The underside of a robot's base has a 124 mm round service opening that has to be closed against water, down to 1 m deep. Around it is a recess 144.6 mm across and 3.24 mm deep, with a narrow ledge at its edge as a stop. Inside the ledge a foam seal is pressed from 1.5 to 1 mm. Eight M3 threads lie on a 133 mm circle. The base stands flat on its mount, so nothing may stick out of the recess. Fitters open it now and then. We build 500 bases a year.

This is a flat lid, so it is laser cut from 5052 sheet, which resists coolant without paint. The only second operation is countersinking in a jig.

The disc is 144 mm across and leaves 0.3 mm all round. At 3.04 mm thick it lies 0.2 mm inside the base's underside. The countersinks are 6.8 mm wide and 1.7 mm deep, so the screw heads sink flush, which 1.5 mm sheet wouldn't allow.

Water at 1 m presses with 0.01 MPa. Taken as a disc supported on the screw circle, the plate bows inward by about 0.07 mm at its centre, and the water presses it onto its seal. The eight screws stand about 51 mm apart.

The part in FreeCAD (millimetres):

```python
"""Bottom plate, drawn upside down: z = 0 is its inner face, and the countersunk face points down to the mount once fitted."""

import math

import FreeCAD as App
import Part
from FreeCAD import Vector

PLATE = 3.04
CLEAR = {2.5: 2.9, 3: 3.4, 4: 4.5}
SINK = 6.8  # countersink for ISO 10642 M3
BOTTOM_PLATE = 144
BOTTOM_SCREWS = (133, 8)


def circle_of(pcd, count, start=None, z=0):
    """Places on a bolt circle; unless told otherwise, angle 0 falls midway between two of them."""
    start = 180 / count if start is None else start
    angles = [math.radians(start + 360 * k / count) for k in range(count)]
    return [Vector(pcd / 2 * math.cos(a), pcd / 2 * math.sin(a), z) for a in angles]


plate = Part.makeCylinder(BOTTOM_PLATE / 2, PLATE)
down = Vector(0, 0, -1)
tools = []
for place in circle_of(*BOTTOM_SCREWS, z=PLATE):
    tools.append(Part.makeCylinder(CLEAR[3] / 2, 2 * PLATE, place, down))
    # 90 degree countersink: as deep as its radius
    tools.append(Part.makeCone(SINK / 2, 0, SINK / 2, place, down))
plate = plate.cut(tools).removeSplitter()

result = plate
Part.show(result)
```
